- Needed: a guard that keeps fingers off a belt idler from below, on the vertical axis of a bench robot, and also takes the pull of the belt's tension screw.
- Datum: rear lower edge of the axis' back plate, at its middle.
- Back plate: 101 mm wide; M3 threads in its lower end at ±45 mm, 5.5 mm ahead of the datum.
- Idler: reaches from 8 to 26 mm ahead of the datum.
- Side covers: inner faces at ±50.5 mm.
- Moving slide: passes 27 mm ahead of the datum; at the top of its stroke its lower edge stands 25 mm above the datum.
- Tension screw: M3, upright, 4 mm behind the datum; its head bears on the guard from below with 50 N.
- 300 a year.

A flat piece can do both jobs once the slide is longer, so it is laser-cut from 2 mm steel and zinc-plated, with no bend.

It is 100.4 mm wide and reaches 26 mm forward. That covers the idler from straight below, and leaves 0.3 mm to each side cover and 1 mm to the moving slide.

Alone it does not keep fingers off when the slide is up. At the top of the stroke a gap of 25 mm opens between the guard and the slide's lower edge: a finger from below can go round the guard's front edge to the idler, and the slide shears it against that edge on its way down. A lip on the guard cannot close the gap, as only 1 mm lies between the idler and the slide's path. The slide's designer is therefore asked to make the slide 25 mm longer at its lower end, over its full width. At the top of the stroke its edge is then level with the guard's top, and at every other height it is lower, so that only the 1 mm between them stays open. Of the 30 mm that are free above the turning head, 5 mm remain.

The longer slide also covers the screw that locks the idler, 18.5 mm above the datum. So it is asked to have a 5.5 mm hole on its middle line, 20 mm above its new lower edge: with the slide 1.5 mm below the top of its stroke, the short arm of a 3 mm key reaches the screw. The guard keeps fingers off only with this slide, so the machine must not run with the shorter one.

The tension screw lies behind the back plate, where nothing backs the sheet up. A tab 20 mm wide reaches 10 mm to the rear and carries it. With 50 N at a lever of 4 mm the tab sees 200 N mm, or about 15 N/mm², which mild steel takes easily.

Two countersunk M3 screws hold the guard and leave its underside smooth around them. Their cones are about 1.7 mm deep, so 2 mm is also the thinnest common sheet that holds them.

CAD program (FreeCAD, mm):

```python
"""Z guard."""

import FreeCAD as App
import Part
from FreeCAD import Vector

UP = Vector(0, 0, 1)
DOWN = Vector(0, 0, -1)
BOTH = (-1, 1)
CLEARANCE = {3: 3.4}
SUNK_HEAD = 2.24  # ISO 10642: head diameter over thread diameter
SEAT = 11
BLOCK_15 = dict(top=16)
BLOCK_TOP = SEAT + BLOCK_15["top"]
JACK_Z = -4
Z_HALF = 50.5
Z_GUARD_T, Z_GUARD_TAB = 2, (10, 10)  # the tab takes the jack screw: half its width, its reach
Z_CAP_SCREW = 45


def drill(shape, points, out, d, depth, lead_in=0):
    """Holes sunk into the face that looks toward out."""
    into = out * -1
    for p in points:
        shape = shape.cut(Part.makeCylinder(d / 2, depth, p, into))
        if lead_in:
            shape = shape.cut(Part.makeCone(d / 2 + lead_in, d / 2, lead_in, p, into))
    return shape


def countersink(shape, points, out, m, depth):
    return drill(shape, points, out, CLEARANCE[m], depth, (SUNK_HEAD * m - CLEARANCE[m]) / 2)


def prism(z, outline, length, r):
    """A polygon drawn out along z, its corners rounded with radius r."""
    points = [Vector(x, y, z) for x, y in outline]
    solid = Part.Face(Part.makePolygon(points + points[:1])).extrude(Vector(0, 0, length))
    corners = [e for e in solid.Edges if e.BoundBox.ZLength > length / 2]
    return solid.makeFillet(r, corners)


half = [(Z_HALF - 0.3, 1 - BLOCK_TOP), (Z_HALF - 0.3, 0), (Z_GUARD_TAB[0], 0), Z_GUARD_TAB]
guard = prism(-Z_GUARD_T, half + [(-x, y) for x, y in half[::-1]], Z_GUARD_T, 1)
guard = drill(guard, [Vector(0, -JACK_Z, 0)], UP, CLEARANCE[3], Z_GUARD_T)
guard = countersink(guard, [Vector(i * Z_CAP_SCREW, -SEAT / 2, -Z_GUARD_T) for i in BOTH], DOWN, 3, Z_GUARD_T)

result = guard
Part.show(result)
```
